A dredging robot hangs from one bought lifting eye, and this part anchors that eye to the top of the robot's steel bridge. The bridge plate is 12 mm thick with a 17 mm clearance hole on the eye's axis. The eye has an M16 stud 24 mm long and a shoulder of 32 mm diameter; the hook bears 43 mm above that shoulder's seat. The hook load is 4,500 N, and the robot may hang up to 20 degrees out of level. It is used outdoors and under water, and 30 are needed a year.

Tapping the 12 mm plate itself would give the M16 stud less than one diameter of thread. I put the thread in a separate boss, 18 mm high, which is more than a diameter; the stud's last 6 mm run free into the plate's hole.

The boss is turned from S355, so that it welds readily to the bridge. Its outside is 34 mm. A 1 mm chamfer leaves a top face of 32 mm, the same as the eye's shoulder, which therefore beds fully.

Hanging 20 degrees out of level, the load has a side part of 4,500 × sin 20° = 1,540 N. It acts 43 + 18 = 61 mm above the plate and bends the boss's foot with 94 N m. On a ring of 34 by 16 mm that is 26 MPa. The foot is left square for a fillet weld all round.

The part in CadQuery (millimetres):

```python
"""Eye boss. It stands aft of the centre of mass: on the hook the robot hangs nose down, by less than 20 degrees."""

import cadquery as cq

EYE_BOSS_H = 18

result = (
    cq.Workplane("XY")
    .circle(17)
    .circle(8)  # M16
    .extrude(EYE_BOSS_H)
    .faces(">Z")
    .edges(cq.selectors.RadiusNthSelector(-1))
    .chamfer(1)
)
```
